- Lies across two rails of a spraying robot and holds up a 15 L tank on each side. One bar stands ahead of the tanks, one behind; a single type for both places is wanted.
- Datum: the robot's centreline.
- Rails: 20 mm wide, at 115 mm to each side, with M5 slot nuts in their tops.
- Front place: hanger plates below the bar, 10 mm thick, M5 threads upward at 185 and 228 mm.
- Rear place: a tank cradle's lip below the bar, M5 at 228 mm, and an upright plate against its front face, M5 at 150 and 205 mm, 10 mm above the rails.
- Worst load: one tank aboard, 300 N at 298 mm from the centreline, bumps included.
- Outdoors, splashed with disinfectant.
- 300 a year.

With only one tank aboard the bar is a cantilever over the near rail: 300 N × (298 - 115) mm = 54,900 N·mm, exactly where a screw hole weakens it. There, 20 × 20 slotted 6063-T6 profile keeps a section modulus of about 620 mm³, so the stress is 89 MPa, about half of what the alloy bears.

The profile also answers the rear place, where the upright plate bolts to the bar's front face: its slot lies at the right height and takes nuts at 150 and 205 mm without drilling.

The vertical holes sit at 115, 185 and 228 mm on both sides. The rear place leaves the 185 mm pair empty, which is cheaper than a second type. Counterbores go 7 mm deep, past the slot's floor, so that the heads bear on the solid core. Sawn to 472 mm, the bar ends 8 mm beyond its last holes.

CAD program (CadQuery, mm):

```python
"""Cross bar."""

import cadquery as cq

CLEAR = {3: 3.4, 4: 4.5, 5: 5.5, 6: 6.6, 8: 9}  # ISO 273 medium
PROFILE, SLOT_LIP, SLOT_DEEP = 20, 1.8, 6.1
RAIL_Y = 115
BAR_Y = 236
HANGER_Y = (185, 228)
BAR_COUNTERBORE = 7  # the screws' heads bear on the profile's core


def profile_points():
    half = PROFILE / 2
    slot = [(half, half - 1), (half, 3.1), (half - SLOT_LIP, 3.1), (half - SLOT_LIP, 5.5), (6.6, 5.5), (half - SLOT_DEEP, 2.8)]
    face = slot + [(u, -v) for u, v in slot[::-1]]
    return [(u * c + v * s, v * c - u * s) for c, s in ((1, 0), (0, 1), (-1, 0), (0, -1)) for u, v in face]


BAR_HOLES = [(s * y, 0) for s in (-1, 1) for y in (RAIL_Y, *HANGER_Y)]

bar = (
    cq.Workplane("YZ", origin=(-BAR_Y, 0, 0))
    .polyline(profile_points())
    .close()
    .extrude(2 * BAR_Y)
    .copyWorkplane(cq.Workplane("XY", origin=(0, 0, PROFILE / 2)))
    .pushPoints(BAR_HOLES)
    .cboreHole(CLEAR[5], 9, BAR_COUNTERBORE, PROFILE)
)

result = bar
```
